- Half of a robot's upper arm. Two of them meet at a coupling in mid-link.
- Datum: the joint housing's face, z along the link.
- Housing: 119 mm across, 70 mm centring bore, eight M5 threads on an 84 mm circle, a 4 mm dowel on the same circle, midway between two.
- A rubber band 4 mm wide, 110.4 by 119 mm, lies round the joint at z = 0 and is to be squeezed by 0.5 mm.
- Coupling: a 93.98 mm spigot from z = 107.5 to a 104 mm collar at z = 129.5, with sixteen radial M3 threads at z = 125. An O-ring of 1 mm cord, in a groove from z = 127.5 to 128.8, seals the spigot in its socket.
- A trim strip 0.76 mm thick covers the last 9 mm, flush with the collar.
- Bending up to 204 N m. Wires run inside.
- No screw may show outside. Dust and splashes, IP54.
- 300 a year.

Everything here is round and open at one end, so the cone is turned from thick 6061-T6 tube, drilled and powder coated. The inside, the joint face, its spigot and the dowel hole are masked: a coat of 0.06 mm would take 0.12 mm off the socket's bore, which has only 0.02 mm of play.

The M5 heads must be reached from inside. On the 84 mm circle, 8.5 mm heads span 92.5 mm, and they pass straight down the 94 mm socket. They clamp a 10 mm flange with a 62 mm hole for the wires. A 69.96 mm spigot centres it.

Outside, the cone tapers from 119 to 104 mm. The inside follows, which keeps the wall near 4 mm. At the mouth, 4.2 mm is left under the strip's groove. With the screw holes taken out, 204 N m gives about 9 MPa there.

Sixteen countersunk holes let the M3 heads lie 0.25 mm below the groove's floor, so the strip sits flat over them. A step 3.5 mm high at the joint squeezes the 4 mm band by the 0.5 mm asked.

The part in build123d (millimetres):

```python
"""Upper arm cone."""

import math
from typing import NamedTuple
from build123d import *

UPPER_ARM, FOREARM = 430, 400  # from axis to axis
SLIP = 0.04
LEAD_IN = 0.5
SHEET, THICK_SHEET, STRIP, BOARD = 1.52, 3.04, 0.76, 1.6
BAND_SQUEEZE = 0.5
SEAM_FOAM_W = 2.6
PITCH = {2: 0.4, 2.5: 0.45, 3: 0.5, 4: 0.7, 5: 0.8, 6: 1, 8: 0.5, 20: 1.5}  # M8 and M20 are the sockets' fine threads
CLEAR = {2: 2.4, 2.5: 2.9, 3: 3.4, 4: 4.5, 5: 5.5}
SUNK_HEAD = 6.72
SUNK_BELOW = 0.25
ELBOW_X = 89
RING_W, RING_GAP, RING_SCREW = 9, 7, 4.5  # polished rings
SPLICE_CORD = 1
SPLICE_GLAND = 0.8
CAP_SLANT = 6
LIP_H = 3
PILLAR_LOW = 18
PILLAR_SHORT = 8
SLEEVE_FLANGE = 4
BEND_R = 3.5
MOTOR_LEAD_ANGLE = 96
BRAKE_LEAD_ANGLE = 36
RING_DISC = 2
RING_NOSE = 6
MOTOR_READER_H = 3.5
READER_GAP = 0.5
SLEEVE_RELIEF = 0.4


class Large:
    """Base, shoulder and elbow. z runs from the output face to the cap, x along the neck."""
    name = "Large"
    r, belly, length, top, cap_edge, seam = 59.5, 61.5, 132, 169, 12, 4
    neck_z, neck_x, blend = 69, 82, 8
    # the inside of the housing
    mouth, room, ledge, neck_wall, neck_plate, neck_floor, window = 111, 112, (55, 63), 4.5, 11, 38, (52, 65, 109)
    # faces that couple
    pilot, pilot_h, dowel = 70, 3, 4
    circle, count, phase, screw, coupling_length, ledge_length, ledge_hole = 102, 10, 18, 4, 35, 20, 4.5
    link_circle, link_count, link_screw, link_length = 84, 8, 5, 20
    hold_angle, hold_screw, hold_length, lug_dowel = -8, 3, 25, (5, 14)
    # output flange and cable tube
    hub, flange, rim_pilot, grease_r = 110.4, 10, 12, 24
    tube, tube_seat, tube_bore, tube_fit = 19, 18, 15, 0.06
    tube_bearing_name, tube_bearing = "ball bearing 6703-2Z 17 x 23 x 4", (17, 23, 4)
    # strain wave gear and crossed roller bearing
    gear_size, gear, hat, cup, cam = 25, 110, 14, (61, 62.4), (35, 46)
    race, outer_top, inner, spline, spline_top = 88, 27, (66, 15, 33), 85, 47
    spline_circle, spline_count, spline_length, spline_thread, puller_circle = 77, 16, 30, 10.5, 38
    rim_ring, spline_ring = (91, 1), (68, 1)  # bore and cord of the O-rings round the grease
    # gear plate, sleeve, motor and shaft
    sleeve, lug_z, notch, sleeve_screw_angle = 92, 43, (12, 1.5, 3.5), 133.5
    stator, air_gap, stack, end_turns, rotor_seat, shrink_fit = 85, (52, 53.4), (65, 88), 4, 38, 0.1
    bearing_name, bearing, bearing_z, back, lead_hole = "ball bearing 6806-2Z C3 30 x 42 x 7", (30, 42, 7), 53, (93, 103), 7
    shaft_bore, shaft_end, shaft_drive, shaft_flats, shoulder, clip = 20, 25, 28, 26, 33, (23.9, 1.2, 31)
    seal_section, seal_w = 3.5, 4
    # brake, encoders and board
    brake, brake_h, brake_ear, pillar_r, cap_pillar, encoder = 67, 14.5, 3, 38, 16, 49
    board_r, board_flat, board_hole, grommet, bundle = 48, 45, 12, 10, 4.7
    plugs = {"J1": (38, 13), "J2": (38, 159), "J3": (40, MOTOR_LEAD_ANGLE), "J4": (43, BRAKE_LEAD_ANGLE), "J5": (43, 227), "J6": (43, 253),
             "J7": (35, -11), "J8": (38, 135)}
    plug_h = {"J1": 9, "J2": 9, "J3": 16.5, "J7": 16.5, "J8": 16.5}
    leads = {"motor": 95, "brake": 60, "motor encoder": 60, "output encoder": 55, "J1": 55, "J2": 50, "J7": 65, "J8": 51}  # free lengths
    lead_pitch, rated, peak = 2.1, 140, 204  # the gear's limits on mean and on repeated torque; the motor gives 142 through it, at 75 %
    motor, motor_wire, motor_amps, brake_torque, brake_amps = "1.9 Nm 600 W", "AWG16 PTFE", 11.5, 2, 0.2
    grams = dict(flexspline=135, spline=270, cam=170, outer=330, inner=330, stator=520, rotor=170, bearing=12, tube_bearing=2, brake=260, disc=40, ring=18)


class Small:
    """The three wrist joints, in the same frame."""
    name = "Small"
    r, belly, length, top, cap_edge, seam = 39.5, 42.5, 104, 129, 8, 3
    neck_z, neck_x, blend = 59, 58, 12
    # the inside of the housing
    mouth, room, ledge, neck_wall, neck_plate, neck_floor, window = 71, 72, (43, 49), 4.2, 9, 27, (34, 51, 84)
    # faces that couple
    pilot, pilot_h, dowel = 40, 2.5, 3
    circle, count, phase, screw, coupling_length, ledge_length, ledge_hole = 64, 8, 0, 3, 30, 16, 3.6
    link_circle, link_count, link_screw, link_length = 50, 6, 4, 16
    hold_angle, hold_screw, hold_length, lug_dowel = 10, 2.5, 20, (4, 10)
    # output flange and cable tube
    hub, flange, rim_pilot, grease_r = 70.6, 7, 8.6, 13.5
    tube, tube_seat, tube_bore, tube_fit = 10.5, 10, 8, 0.04
    tube_bearing_name, tube_bearing = "ball bearing 6700-2Z 10 x 15 x 4", (10, 15, 4)
    # strain wave gear and crossed roller bearing
    gear_size, gear, hat, cup, cam = 14, 70, 10.2, (34.8, 35.6), (27.5, 34.5)
    race, outer_top, inner, spline, spline_top = 53, 22, (37, 11, 26), 50, 35.5
    spline_circle, spline_count, spline_length, spline_thread, puller_circle = 44, 8, 20, 6, 21
    rim_ring, spline_ring = (56, 1), (38, 0.6)  # bore and cord of the O-rings round the grease
    # gear plate, sleeve, motor and shaft
    sleeve, lug_z, notch, sleeve_screw_angle = 57, 33, (8, -5, -1), 147.5
    stator, air_gap, stack, end_turns, rotor_seat, shrink_fit = 50, (30, 31), (50, 58), 4, 22, 0.08
    bearing_name, bearing, bearing_z, back, lead_hole = "ball bearing 6803-2Z C3 17 x 26 x 5", (17, 26, 5), 40, (63, 70.5), 5
    shaft_bore, shaft_end, shaft_drive, shaft_flats, shoulder, clip = 11.5, 14, 16, 14.6, 19.5, (13.4, 1, 18)
    seal_section, seal_w = 3, 3
    # brake, encoders and board
    brake, brake_h, brake_ear, pillar_r, cap_pillar, encoder = 36.5, 13, 1.5, 21.5, 12, 32
    board_r, board_flat, board_hole, grommet, bundle = 31.5, 27, 10, 8, 4
    plugs = {"J1": (21, -3), "J2": (25, 142), "J3": (25.5, MOTOR_LEAD_ANGLE), "J4": (26.5, BRAKE_LEAD_ANGLE), "J5": (26.5, 224), "J6": (26.5, 256)}
    plug_h = {"J1": 9, "J2": 9, "J3": 9.8}
    leads = {"motor": 76, "brake": 60, "motor encoder": 50, "output encoder": 45, "J1": 47, "J2": 35}  # free lengths
    lead_pitch, rated, peak = 1.2, 14, 28
    motor, motor_wire, motor_amps, brake_torque, brake_amps = "0.3 Nm 95 W", "AWG22 PTFE", 2.5, 0.3, 0.1
    grams = dict(flexspline=48, spline=65, cam=35, outer=140, inner=120, stator=70, rotor=20, bearing=4, tube_bearing=1, brake=75, disc=10, ring=8)


class UpperArm:
    """A link: two like cones and a coupling, whose collar is the land between the polished rings."""
    name, joint, waist = "Upper arm", Large, 104
    length = UPPER_ARM - 2 * Large.neck_x
    wall, flange, bore, socket, socket_h, coupling_bore, count = 4, 10, 62, 94, 22, 84, 16


class Forearm:
    name, joint, waist = "Forearm", Small, 67
    length = FOREARM - ELBOW_X - Small.neck_x
    wall, flange, bore, socket, socket_h, coupling_bore, count = 3.5, 8, 35, 58, 18, 48, 10


for size in (Large, Small):  # heights that follow from the sizes above
    size.recess = 1
    size.lip_seat = size.room / 2 + 1.2
    size.lip_z = size.length - LIP_H - math.ceil(size.r * math.tan(math.radians(CAP_SLANT)))
    size.band_w = size.seam - BAND_SQUEEZE
    size.seal_z = size.flange + 1
    size.wall_top = size.bearing_z + size.bearing[2]
    size.lug_top = size.ledge[0] - SLEEVE_FLANGE
    size.deck = size.lug_top + size.pilot_h
    size.register = size.stator + 1
    size.dowel_depth = (size.lug_dowel[1] - SLEEVE_FLANGE) / 2
    size.encoder_z = size.back[1] + size.brake_ear + PILLAR_LOW
    size.ring_z = size.encoder_z - MOTOR_READER_H - READER_GAP - RING_DISC
    size.encoder_top = size.encoder_z + THICK_SHEET
    size.board_z = size.encoder_top + PILLAR_SHORT
    size.guard_z = size.board_z + BOARD + PILLAR_SHORT
    size.cap_seat = size.guard_z + SHEET + size.cap_pillar
    size.tube_z = (size.recess + 1, size.encoder_z + size.tube_bearing[2] + RING_NOSE)
    size.barrel_r = (size.sleeve - SLEEVE_RELIEF) / 2
    size.foam_r = size.hub / 2 + SEAM_FOAM_W
    size.reader_r = size.encoder / 2 + 1
    size.back_h = size.back[1] - size.back[0]
    size.encoder_plate_r = size.sleeve / 2 - 1
    size.bend_x = size.encoder_plate_r - THICK_SHEET - BEND_R
for link in (UpperArm, Forearm):
    link.half = (link.length - RING_GAP) / 2
    link.groove_r = link.waist / 2 - STRIP
    link.o_ring = (link.socket - 2 * SPLICE_GLAND, SPLICE_CORD)
FLIP = Rot(180, 0, 0)


def polar(r, angle, z=0):
    return r * math.cos(math.radians(angle)), r * math.sin(math.radians(angle)), z


def angles(count, phase=0):
    return [phase + k * 360 / count for k in range(count)]


def axial(circle, turns, z, way=1):
    """Places on a bolt circle that look up (or down) the axis."""
    return [Pos(polar(circle / 2, a, z)) * Rot(0 if way > 0 else 180, 0, 0) for a in turns]


def radial(r, turns, z):
    """Places that look outward from the axis."""
    return [Rot(0, 0, a) * Pos(r, 0, z) * Rot(0, 90, 0) for a in turns]


class Holes(NamedTuple):
    """Like holes; each place lies at a mouth and looks out of it. kind: drill, flat, tap or ream. depth: of the full size."""
    name: str
    places: list
    d: float
    depth: float
    kind: str = "drill"
    through: bool = True
    sink: float = 0

    @property
    def drill(self):
        return round(self.d - {"tap": PITCH.get(self.d, 0), "ream": 0.2}.get(self.kind, 0), 2)

    @property
    def drilled(self):
        """The depth of the drill's full diameter in a blind hole."""
        return self.depth + {"tap": 2 * PITCH.get(self.d, 0), "ream": 0.7}.get(self.kind, 0)


def drill(*patterns):
    """Cuts holes in the part that is being built."""
    for h in patterns:
        r, core, above = h.d / 2, h.drill / 2, 12 if h.kind == "flat" else 0
        mouth = [(0, 0.2), (h.sink / 2 + 0.2, 0.2), (r, r - h.sink / 2)] if h.sink else [(0, above), (r, above)]
        if h.through or h.kind == "flat":
            floor = [(r, -h.depth), (0, -h.depth)]
        else:
            floor = [(r, -h.depth), (core, -h.depth), (core, -h.drilled), (0, -h.drilled - core * math.tan(math.radians(20)))]
        cutter = Solid.revolve(Plane.XZ * section(*mouth, *floor), 360, Axis.Z)
        add([place * cutter for place in h.places], mode=Mode.SUBTRACT)


def section(*corners):
    """A half section through corners (r, z); a third number chamfers that corner."""
    points = []
    for before, here, after in zip(corners[-1:] + corners[:-1], corners, corners[1:] + corners[:1]):
        p = Vector(here[:2])
        points += [p + (Vector(q[:2]) - p).normalized() * here[2] for q in (before, after)] if len(here) > 2 else [p]
    return Face(Wire.make_polygon(points))


def turned(half, *patterns):
    """A half section revolved about z, with its holes."""
    with BuildPart() as part:
        revolve(Plane.XZ * half, Axis.Z)
        drill(*patterns)
    return part.part


def link_angles(s):
    return angles(s.link_count, 180 / s.link_count)


def dowel_hole(s, face):
    return Holes("dowel hole", [face * Pos(s.link_circle / 2, 0, 0)], s.dowel, s.dowel + 1.2, "ream", False)


def cone_hollow(k):
    """The inside behind the coupling's socket, which follows the taper at an even wall"""
    s, socket_end = k.joint, k.half - k.socket_h
    inside = lambda z: s.r - k.wall + (k.waist / 2 - s.r) * (z - s.seam) / (k.half - RING_W - s.seam)
    return [(k.socket / 2, socket_end), *((inside(z), z) for z in (socket_end - 12, k.flange + 5))]


def cone_section(k):
    s, hollow = k.joint, cone_hollow(k)
    spigot, ring = (s.pilot - SLIP) / 2, k.half - RING_W
    return section((k.bore / 2, -s.pilot_h, 0.5), (spigot, -s.pilot_h, LEAD_IN), (spigot, 0), (s.hub / 2, 0), (s.hub / 2, s.band_w), (s.r, s.band_w),
                   (k.waist / 2, ring), (k.groove_r, ring), (k.groove_r, k.half), (k.socket / 2, k.half, LEAD_IN),
                   *hollow, (hollow[-1][0], k.flange), (k.bore / 2, k.flange, 0.5))


def cone_holes(k):
    s = k.joint
    return {"flange": [Holes("flange holes", axial(s.link_circle, link_angles(s), 0, -1), CLEAR[s.link_screw], k.flange), dowel_hole(s, FLIP)],
            "rim": [Holes("ring screw holes", radial(k.groove_r, angles(k.count), k.half - RING_SCREW), CLEAR[3], 5, sink=SUNK_HEAD + 2 * SUNK_BELOW)]}


k = UpperArm

result = turned(cone_section(k), *sum(cone_holes(k).values(), []))
```
